- Holds one shoulder's reducer and motor under a picking robot's body. 450 a year.
- Datum: shoulder axis; x along it from mid-arm, y toward the robot's centre, z up.
- Body above: flat face at z 100; M10 screws come down at (x, y) = (40, −24), (66, −16), (40, 40), (66, 40); 8 mm dowels at (53, −40), (53, 62); 24 mm cable way at (62, 12).
- Reducer: 90 mm pilot, 118 mm flange bearing at x 49, eight M5 on 109. It goes in from the motor end.
- Motor: 104 mm over corners, 58 mm from the axis to its plugs. Its coupling screw, at x 108.5 and y −14.5, is tightened from below.
- Arm: sweeps up to x 22.
- Two 16 mm stop pins face the arm at (y, z) = (−10.8, 68.2) and (52, −46.8).
- Motor cover: meets it at x 124 on a 138 mm bore, with four M5 at radius 78.5, 15° either side of horizontal.
- 140 N m peak; card dust.

Reducer and motor enter from one end, so the housing is an open barrel joined to a post. I sand cast it in A356, because a solid block would mostly become chips, and mill the faces that locate the drive.

The front face is at x 26, 4 mm clear of the arm. Behind it a 23 mm web takes the reducer's pilot and its M5 threads. Past the reducer's flange the bay is at least 126 mm wide, which lets that flange in and the motor's leads through to the cable way, and leaves a barrel wall of about 20 mm. The motor's plugs lie past the housing, from x 183, inside the cover.

At 140 N m the post tries to tip about the edge of its joint. Two screws 96 mm from that edge share 140 / 0.096 = 1.5 kN, which is little for M10.

The cable way opens into the bay from above. A threaded hole in the underside lets a key reach the coupling screw. The stop pins have 16 mm bores with M6 threads behind. A short spigot centres the cover, and a 14 mm blend joins barrel to post.

The part in CadQuery (millimetres):

```python
"""Drive housing."""

import math
import cadquery as cq

PITCH = {3: 0.5, 4: 0.7, 5: 0.8, 6: 1, 8: 1.25, 10: 1.5}
TAP_DRILL = {3: 2.5, 4: 3.3, 5: 4.2, 6: 5, 8: 6.8, 10: 8.5}
LEAD_IN = 0.5  # chamfer at bores and spigots
DRAFT = 1.2  # degrees, on the castings
PAD_Z = 100
POST_X0, POST_X1, POST_R, POST_OUT, POST_IN, POST_EDGE = 26, 80, 86, -56, 76, 10
BARREL_R, BLEND_R, SEAM_X = 83.5, 14, 124
BAY_R, BAY_X, FLANGE_SEAT_R = 63, 52, 60
SPIGOT_D, SPIGOT_L, SPIGOT_PLAY = 138, 6, 0.25
PAD_SCREWS = [(40, -24), (66, -16), (40, 40), (66, 40)]
PAD_DOWELS, PAD_DOWEL_D, PAD_DOWEL_L = [(53, -40), (53, 62)], 8, 20
CABLE_WAY, CABLE_WAY_D = (62, 12), 24
STOP_PLACES = ((69, -81), (70, 138))  # radius and angle: the arm meets them 2 to 3 degrees beyond its range
STOP_PIN = 16
STOP_SEAT = 19
STOP_THREAD = 13
ZERO_AT, ZERO_D = 54, 6  # two tooling holes, shut by the reducer's flange; a gauge pin through the level arm into the outer one sets the encoder's zero
ACCESS_M = 8
ACCESS_PITCH = 1
ACCESS_THREAD = 11
COVER_SCREW_R = 78.5
COVER_SCREW_ANGLE = 15
SERVO_80 = dict(face=100)
SIZE_90 = dict(pilot=90, flange_z=30, bolt_pcd=109, bolt=5)
OUTPUT_X = 19
COLLET_L = 13
COLLET_BACK = 4
COLLET_SCREW_AT = 14.5
LEAD_Z = 49.5
SLOPE = math.tan(math.radians(DRAFT))


def polar(r, angle):
    return r * math.cos(math.radians(angle)), r * math.sin(math.radians(angle))


def ring(pcd, count, start=0):
    return [polar(pcd / 2, start + 360 * k / count) for k in range(count)]


def turned(*points):
    """A solid turned about the X axis from (x, radius) points."""
    return cq.Workplane("XY").polyline(points).close().revolve(360, (0, 0), (1, 0))


def tapped(m, depth):
    """cboreHole sizes of a blind thread at its major diameter, with the tap drill three pitches deeper."""
    return TAP_DRILL[m], m, depth, depth + 3 * PITCH[m]


COVER_SCREWS = [polar(COVER_SCREW_R, side + way * COVER_SCREW_ANGLE) for side in (0, 180) for way in (-1, 1)]
STOPS = [polar(r, 180 + angle) for r, angle in STOP_PLACES]
SHOULDER_ACCESS = (OUTPUT_X + SERVO_80["face"] - COLLET_BACK - COLLET_L / 2, -COLLET_SCREW_AT, -BARREL_R - 1)  # in the barrel's underside


def flange_bolts(unit):
    return ring(unit["bolt_pcd"], 8, 22.5)


def at_root(edge):
    """Whether an edge lies where the barrel leaves the post."""
    return all(
        POST_X1 - POST_EDGE < p.x < POST_X1 + 0.01 and math.hypot(p.y, p.z) < BARREL_R + 1.3
        for p in (edge.positionAt(t) for t in (0, 0.5, 1))
    )


seat_x, mouth = OUTPUT_X + SIZE_90["flange_z"], SEAM_X + SPIGOT_L


def housing_casting():
    """The post, round below and flat above, and the barrel that blends into it."""
    parting = POST_X0 + POST_EDGE
    touch = [polar(POST_R, math.degrees(math.atan2(PAD_Z, y) + way * math.acos(POST_R / math.hypot(y, PAD_Z)))) for y, way in ((POST_OUT, 1), (POST_IN, -1))]
    corners = [(y + (y - t[0]) * 8 / (PAD_Z - t[1]), PAD_Z + 8) for y, t in zip((POST_OUT, POST_IN), touch)]
    face = (
        cq.Workplane("YZ", origin=(parting, 0, 0))
        .moveTo(*touch[0])
        .threePointArc((0, -POST_R), touch[1])
        .lineTo(*corners[1])
        .lineTo(*corners[0])
        .close()
    )
    back = face.extrude(POST_X1 - parting, taper=DRAFT)
    front = face.toPending().extrude(-POST_EDGE, taper=DRAFT)
    post = (
        back.union(front)
        .edges("<X or >X")
        .filter(lambda e: e.Center().z < PAD_Z)
        .fillet(POST_EDGE - 0.5)
    )

    barrel = turned((POST_X1 - 20, 0), (POST_X1 - 20, BARREL_R + 1.3), (SEAM_X, BARREL_R), (SEAM_X, 0))
    housing = post.union(barrel).edges().filter(at_root).fillet(BLEND_R)

    r = (SPIGOT_D - SPIGOT_PLAY) / 2
    spigot = turned((SEAM_X, 0), (SEAM_X, r), (mouth - LEAD_IN, r), (mouth, r - LEAD_IN), (mouth, 0))
    above = cq.Workplane("XY", origin=(parting, 0, PAD_Z)).rect(2 * POST_X1, 4 * POST_R).extrude(20)

    # motor bay
    bay = (
        turned((seat_x, 0), (seat_x, FLANGE_SEAT_R), (BAY_X, FLANGE_SEAT_R), (BAY_X, BAY_R), (mouth, BAY_R + (mouth - BAY_X) * SLOPE), (mouth, 0))
        .edges(cq.selectors.RadiusNthSelector(1))
        .fillet(2.5)
    )
    return housing.union(spigot).cut(above).cut(bay)


stops = [(z, y) for y, z in STOPS]
result = (
    housing_casting()
    .copyWorkplane(cq.Workplane("YZ", origin=(seat_x, 0, 0)))
    .pushPoints([(0, 0)])
    .cskHole(SIZE_90["pilot"], SIZE_90["pilot"] + 2 * LEAD_IN, 90, seat_x - POST_X0)
    .pushPoints(flange_bolts(SIZE_90))
    .cboreHole(*tapped(SIZE_90["bolt"], 15))
    .pushPoints([(-ZERO_AT, 0), (ZERO_AT, 0)])
    .hole(ZERO_D, seat_x - POST_X0)
    # a fine thread for a taper plug, and the tap drill right through the wall
    .copyWorkplane(cq.Workplane("YX", origin=SHOULDER_ACCESS))
    .pushPoints([(0, 0)])
    .cboreHole(ACCESS_M - ACCESS_PITCH, ACCESS_M, ACCESS_THREAD + 2, BARREL_R - BAY_R + 6)
    .copyWorkplane(cq.Workplane("ZY", origin=(POST_X0, 0, 0)))
    .pushPoints(stops)
    .cskHole(STOP_PIN, STOP_PIN + 2 * LEAD_IN, 90, STOP_SEAT)
    .pushPoints(stops)
    .hole(STOP_PIN - 0.2, STOP_SEAT + 1)
    .pushPoints(stops)
    .cboreHole(*tapped(6, STOP_SEAT + 1 + STOP_THREAD))
    .copyWorkplane(cq.Workplane("YZ", origin=(SEAM_X, 0, 0)))
    .pushPoints(COVER_SCREWS)
    .cboreHole(*tapped(5, 13))
    .copyWorkplane(cq.Workplane("XY", origin=(0, 0, PAD_Z)))
    .pushPoints(PAD_SCREWS)
    .cboreHole(*tapped(10, 21))
    .pushPoints(PAD_DOWELS)
    .cboreHole(PAD_DOWEL_D - 0.2, PAD_DOWEL_D, PAD_DOWEL_L / 2 + 1, PAD_DOWEL_L / 2 + 2)
    .pushPoints([CABLE_WAY])
    .hole(CABLE_WAY_D, PAD_Z - LEAD_Z)
)
```
